Rotor shaft of a 15 kW belt-drive motor. Positions are from the mounting face, plus toward the pulley.

- Pulley end: 55 m6, from +6 to +116; key 16 x 10 x 90 centred at +63; end cap on two M8 screws 38 mm apart, entering 14.4 mm
- Seal lip for 60 mm, between +1.5 and -6.5
- Ball bearings: 65 mm bore from -16 to -49, held both ways; 45 mm bore from -375 to -400
- Rotor rings: bore 70 H7, from -85 to -335, shrunk on; key 20 x 12 x 220 centred at -210
- Behind the front bearing, its fixed retainer's 80 mm hole to pass, from -52 to -58.5
- Behind the rear bearing, a 31 mm hole to pass
- Encoder hub: 12 mm bore, 11.5 deep, seated at -424 over a 0.5 mm shim, held by an M5 screw
- Belt pull 5,000 N at +63; 2,150 N axial; 224 N m peak; 2,000 rpm
- 2,000 a year

Everything slides on from one end or the other, so I put a 78 mm collar between the front bearing and the rotor rings and step down from it both ways: 65, 60 and 55 mm to the front; 70, 55, 45, 30 and 12 to the rear. Each part passes freely over the steps before its own seat.

C45 bar is turned, its keyways milled and its seats ground. The 60 mm seal track is induction hardened against lip wear. Bending at the front bearing is 5,000 × 95.5 / 26,960 = 18 MPa, so plain carbon steel is ample.

The bearing seats are k5. The ring seat is 70.08 mm, a 0.08 mm nominal grip, with the key behind it. Circlip grooves at -16 and -335.3 close both groups against the collar; the first also takes the axial load toward the rear. The two M8 threads stand 19 mm off centre, and an M5 thread in the tail takes the hub's screw.

CAD program (build123d, mm):

```python
"""Shaft."""

from build123d import *

SEAL_D = 60
CLIP_ROOM = -9
FRONT_BEARING, FRONT_BEARING_X = (65, 88, 121, 140, 33), -49  # 6313
REAR_BEARING, REAR_BEARING_X = (45, 62, 86, 100, 25), -400  # 6309
SEAT_GRIP = 0.01
CLIP_GROOVE_W = 2.65
CLIP_GROOVE_D = 62
CORE_CLIP_GROOVE_D = 67
CORE_CLIP_PLAY = 0.3
STACK_FRONT, SHEETS, SHEET_T = -95, 460, 0.5
STACK_L = SHEETS * SHEET_T
STACK_REAR = STACK_FRONT - STACK_L
CORE_BORE = 70
RING_T = 10
CORE_KEY = (20, 12, 220)
CORE_KEY_SUNK = 7.5
SHAFT_END, SHAFT_END_L, SHAFT_END_D = 116, 110, 55.02  # 55 m6
SHOULDER = SHAFT_END - SHAFT_END_L
COLLAR_D, REAR_STEP_D, STUB_D, STUB_END, NOSE_D, NOSE_L = 78, 55, 30, -424, 11.98, 11
CORE_SEAT_D = 70.08  # core and balance rings are shrunk on
KEY = (16, 10, 90)
KEY_SUNK = 6
KEY_X = 63
END_SCREW_R = 19
END_THREAD, NOSE_THREAD = 17, 11
PITCH = {3: 0.5, 4: 0.7, 5: 0.8, 6: 1, 8: 1.25, 10: 1.5}
END_SCREWS = [(END_SCREW_R, 0), (-END_SCREW_R, 0)]


def half_section(points):
    """The closed outline of (radius, z) points, ready to revolve about z."""
    with BuildSketch() as section:
        Polygon(*points, align=None)
    return Plane.XZ * section.sketch


def tube(inner, outer, z0, z1, edge=0):
    """Half section of a ring, by its diameters, with chamfered edges."""
    a, b = inner / 2, outer / 2
    if not edge:
        return [(a, z0), (b, z0), (b, z1), (a, z1)]
    return [(a, z0 + edge), (a + edge, z0), (b - edge, z0), (b, z0 + edge), (b, z1 - edge), (b - edge, z1), (a + edge, z1), (a, z1 - edge)]


def tapped_hole(size, depth):
    """A blind thread down from z = 0, with the tap drill's run-out and point under it."""
    core, drilled = (size - PITCH[size]) / 2, depth + 2 * PITCH[size]
    with BuildPart() as hole:
        revolve(half_section([(0, 0), (size / 2, 0), (size / 2, -depth), (core, -depth), (core, -drilled), (0, -drilled - 0.6 * core)]), axis=Axis.Z)
    return hole.part


def on_face(z, points, way=1):
    """Places on a face square to z that looks along +z, or along -z."""
    return Locations(*[Location((x, y, z), (0 if way > 0 else 180, 0, 0)) for x, y in points])


FRONT_SHOULDER = FRONT_BEARING_X + FRONT_BEARING[4]
CLIP_X, CORE_CLIP_X = FRONT_SHOULDER, STACK_REAR - RING_T - CORE_CLIP_PLAY - CLIP_GROOVE_W
CORE_SEAT = (STACK_REAR - RING_T - 9, STACK_FRONT + RING_T)
SHAFT_STEPS = [(SHAFT_END_D, SHAFT_END, SHOULDER), (SEAL_D, SHOULDER, CLIP_ROOM), (FRONT_BEARING[0] + SEAT_GRIP, CLIP_ROOM, FRONT_BEARING_X), (COLLAR_D, FRONT_BEARING_X, CORE_SEAT[1]),
               (CORE_SEAT_D, CORE_SEAT[1], CORE_SEAT[0]), (REAR_STEP_D, CORE_SEAT[0], REAR_BEARING_X + REAR_BEARING[4]),
               (REAR_BEARING[0] + SEAT_GRIP, REAR_BEARING_X + REAR_BEARING[4], REAR_BEARING_X - 1), (STUB_D, REAR_BEARING_X - 1, STUB_END), (NOSE_D, STUB_END, STUB_END - NOSE_L)]
SHAFT_TAIL, CORE_KEY_X = STUB_END - NOSE_L, (STACK_FRONT + STACK_REAR) / 2


def shaft_profile(stock=lambda d: 0):
    """(radius, z) from the pulley end; each step has a lead-in on the side that its part comes from."""
    points, collar = [], [s[0] for s in SHAFT_STEPS].index(COLLAR_D)
    for k, (d, start, end) in enumerate(SHAFT_STEPS):
        r, edge = d / 2 + stock(d), (0.5 if d in (NOSE_D, COLLAR_D) else 1) + stock(d)
        points += [(r - edge, start), (r, start - edge)] if k <= collar else [(r, start)]
        points += [(r, end + edge), (r - edge, end)] if k >= collar else [(r, end)]
    return points


KEY_FLOOR, CORE_KEY_FLOOR = round(SHAFT_END_D) / 2 - KEY_SUNK, CORE_BORE / 2 - CORE_KEY_SUNK

with BuildPart() as shaft:
    revolve(half_section([(0, SHAFT_END), *shaft_profile(), (0, SHAFT_TAIL)]), axis=Axis.Z)
    for floor, z in ((CLIP_GROOVE_D, CLIP_X), (CORE_CLIP_GROOVE_D, CORE_CLIP_X)):
        revolve(half_section(tube(floor, COLLAR_D, z, z + CLIP_GROOVE_W)), axis=Axis.Z, mode=Mode.SUBTRACT)
    for (width, height, length), floor, z in ((KEY, KEY_FLOOR, KEY_X), (CORE_KEY, CORE_KEY_FLOOR, CORE_KEY_X)):
        with BuildSketch(Plane((0, floor, z), (0, 0, 1), (0, 1, 0))):
            SlotOverall(length, width)
        extrude(amount=height, mode=Mode.SUBTRACT)
    with on_face(SHAFT_END, END_SCREWS):
        add(tapped_hole(8, END_THREAD), mode=Mode.SUBTRACT)
    with on_face(SHAFT_TAIL, [(0, 0)], -1):
        add(tapped_hole(5, NOSE_THREAD), mode=Mode.SUBTRACT)

result = shaft.part
```
